At the end of each arm of a wall lamp, this part joins the arm to a ball stud and lets the mains cord out; 4,000 a year, in view, brass-coloured. Measure along the arm from where it enters. The arm is a tube with a 3/8-32 UNEF thread 7.5 mm long and a 6.5 mm bore, from which a 5.1 x 3.1 mm cord comes. The cord must leave upward through a grip with an M8 x 1 thread, 3 mm long. The ball stud lies on the same line, with its ball's centre at 31.5. Its 5.95 mm neck reaches back to 23.5, and its M5 thread lies between 22 and 17. A socket of 12.7 mm diameter tilts 25° round the ball, its lip coming back to 27.1. The shade beyond weighs 3.2 N, and a hand may twist the stud with 2.5 N m.

All the features but one lie on a single axis, so it is turned from 12.7 mm brass C360 bar, the same diameter as the socket, then cross-drilled, tapped and lacquered.

It is 27 long, which just clears the tilted lip. The arm's thread goes in 7.5 mm, in a hole tapped 8.5 mm deep, with 1.6 mm of wall round it. Behind it an 8.7 chamber runs on to 17 and gives the cord room to turn upward. The M8 x 1 exit is centred at 12.5 and so spans 8.5 to 16.5: past the arm's end, and inside the chamber. The wall there is 2 mm, which is enough to hold a cord grip.

The far end is tapped M5 from 17 to 23.5, then bored to 6.0 for the last 3.5 mm. The stud's neck fits that bore with 0.05 play, so bending goes into the neck and spares the thread. Left dry, the stud could unscrew under a hand's 2.5 N m, or the body turn on the arm. So both joints are set in high-strength locking compound: the stud's on neck and thread, where the twist asks about 7 MPa of shear, and the arm's with the cord exit upward, where it asks under 3. The nose is rounded 3 mm.

CAD program (CadQuery, mm):

```python
"""Swivel body. The arm enters at z = 0; the cord leaves toward +y."""

import cadquery as cq

TUBE_D = 9.525
ARM_THREAD = 7.5
SWIVEL_D, BODY_L, BODY_EDGE, NOSE_R, EXIT_Z = 12.7, 27, 0.3, 3, 12.5
EXIT_D = 8
CHAMBER_D = 8.7
CHAMBER_L = 17
NECK_BORE, NECK_L = 6, 3.5  # the neck runs on into the body, which takes its bending
BALL_THREAD = 5

body = (
    cq.Workplane("XY")
    .circle(SWIVEL_D / 2)
    .extrude(BODY_L)
    .faces(">Z")
    .edges()
    .fillet(NOSE_R)
    .faces("<Z")
    .edges()
    .chamfer(BODY_EDGE)
)
body = body.faces("<Z").workplane().hole(TUBE_D, ARM_THREAD + 1)
body = body.faces("<Z").workplane().hole(CHAMBER_D, CHAMBER_L)
body = body.faces(">Z").workplane().cboreHole(BALL_THREAD, NECK_BORE, NECK_L)

cord_exit = cq.Workplane("XZ", origin=(0, 0, EXIT_Z)).circle(EXIT_D / 2).extrude(-SWIVEL_D)

result = body.cut(cord_exit)
```
